Design the middle reduction wheel of a robot vacuum's side-brush drive. Heights are from the module's underside; teeth are module 0.5, 20°.

- Driven by a PA6 wheel of 14 teeth, shift +0.3, at z 21 to 24.5, 13.5 mm away; ratio 40 to 14.
- Drives a PA6 wheel of 42 teeth, shift -0.3, at z 26.5 to 31.3, 14 mm away; ratio 3 to 1. Below its teeth that wheel has a 6.6 mm hub.
- Turns on a fixed 2 mm steel pin. The lower boss is 4.6 mm across and ends at z 22.35; the upper boss face is at z 31.7.
- The driving shaft's larger wheel, 15.7 mm across, turns at z 24.5 to 27.1.
- About 1,000 rpm; 125 mN m at a stall.
- One greasing for life; a million a year.

Both neighbours are nylon, so this wheel is acetal, an unlike pair at each mesh, and moulded in one piece. The centres give 40 and 14 teeth. The 14-tooth wheel is shifted +0.3 against undercut, the large one -0.3. The large wheel's 10.35 mm tip radius then passes the neighbour's hub with just under 0.4 mm.

At stall the small wheel pushes with 125 / 3.5 = 36 N before losses, well above the large wheel. An 8.5 mm collar therefore fills its tooth gaps up to z 26.1, stiffening the root and stopping 0.4 mm short of the driven teeth.

The underside has a ring recess 1.5 mm deep, which leaves a 1.4 mm web and a 1.3 mm rim for even shrinkage. A 5.2 mm counterbore lets the lower boss reach up inside the wheel. The 2.1 mm bore still guides the wheel over 8 mm, which resists tilting. A grease well opens at its top.

CAD program (FreeCAD, mm):

```python
"""Second gear."""

import math
import FreeCAD as App
import Part
from FreeCAD import Vector

DRAFT = 0.6
MODULE = 0.5
PRESSURE_ANGLE = 20
BACKLASH = 0.1
SHIFT = 0.3
END_PLAY = 0.3
SECOND_TEETH = (40, 14)
SECOND_Z = (21.2, 24.1, 31.4)  # foot and top of the large wheel, top of the small one
PIVOT_GEAR_Z = (22, 26.5, 31.3)  # foot of the hub, foot and top of the teeth
SECOND_HUB_Z = 22.4
GEAR_HUB_D = 5.2
PIN_RUN_D = 2.1
WELL_OF_GREASE = (3, 0.6)  # across, deep: round the pin in each free wheel's hub


def polar(r, angle):
    return Vector(r * math.cos(math.radians(angle)), r * math.sin(math.radians(angle)), 0)


def rod(d, z0, z1):
    """A plain round between two heights."""
    return Part.makeCylinder(d / 2, abs(z1 - z0), Vector(0, 0, min(z0, z1)))


def boss(d, z0, z1, draft=DRAFT):
    """A drafted round, d across at z0, that narrows toward z1."""
    radii = (d / 2, d / 2 - abs(z1 - z0) * math.tan(math.radians(draft)))
    return Part.makeCone(*(radii if z1 > z0 else radii[::-1]), abs(z1 - z0), Vector(0, 0, min(z0, z1)))


def seat(d, z0, z1, lead=0.3):
    """A hole with a lead-in at its mouth, z0."""
    return rod(d, z0, z1).fuse(boss(d + 2 * lead, z0, z0 + math.copysign(lead, z1 - z0), 45))


def pad(face, z0, z1):
    return face.translated(Vector(0, 0, z0)).extrude(Vector(0, 0, z1 - z0))


def turned(profile):
    """A profile of (radius, z) revolved about an upright axis."""
    points = [Vector(r, 0, z) for r, z in profile]
    section = Part.Face(Part.makePolygon(points + points[:1]))
    return section.revolve(Vector(0, 0, 0), Vector(0, 0, 1), 360)


def ring(r0, r1, z0, z1):
    """A drafted ring that thins from z0 toward z1."""
    lean = abs(z1 - z0) * math.tan(math.radians(DRAFT))
    return turned([(r0, z0), (r1, z0), (r1 - lean, z1), (r0 + lean, z1)])


def teeth(count, shift=0.0, module=MODULE):
    """An involute wheel with rounded roots and a tooth on +x."""
    pitch_r, pressure = module * count / 2, math.radians(PRESSURE_ANGLE)
    base_r, tip_r, root_r = pitch_r * math.cos(pressure), pitch_r + module * (1 + shift), pitch_r - module * (1.25 - shift)
    thick = module * (math.pi / 2 + 2 * shift * math.tan(pressure) - BACKLASH / MODULE / 2)

    def half(r):
        roll = math.acos(min(base_r / r, 1))
        return math.degrees(thick / (2 * pitch_r) + math.tan(pressure) - pressure - math.tan(roll) + roll)

    foot_r = max(base_r, root_r + 0.3 * module)
    flank = (foot_r, 0.6 * foot_r + 0.4 * tip_r, tip_r)
    edges = []
    for k in range(count):
        a, step = 360 * k / count, 360 / count
        rising = [polar(r, a - half(r)) for r in flank]
        falling = [polar(r, a + half(r)) for r in reversed(flank)]
        edges += [
            Part.Arc(*rising).toShape(),
            Part.LineSegment(rising[-1], falling[0]).toShape(),
            Part.Arc(*falling).toShape(),
            Part.Arc(falling[-1], polar(root_r, a + step / 2), polar(foot_r, a + step - half(foot_r))).toShape(),
        ]
    return Part.Face(Part.Wire(edges))


def running_bore(z0, z1):
    """A wheel's bore, with its well of grease at z0."""
    well = rod(WELL_OF_GREASE[0], z0, z0 + math.copysign(WELL_OF_GREASE[1], z1 - z0))
    return seat(PIN_RUN_D, z1, z0).fuse(well)


foot, step, top = SECOND_Z
gear = pad(teeth(SECOND_TEETH[0], -SHIFT), foot, step)
gear = gear.fuse(pad(teeth(SECOND_TEETH[1], SHIFT), step, top)).removeSplitter()
gear = gear.fuse(boss(8.5, step, PIVOT_GEAR_Z[1] - END_PLAY - 0.1)).removeSplitter()
gear = gear.cut(ring(4, 7.9, foot, foot + 1.5))
gear = gear.cut(boss(GEAR_HUB_D, foot, SECOND_HUB_Z))
gear = gear.cut(running_bore(top, SECOND_HUB_Z))

result = gear.removeSplitter()
Part.show(result)
```
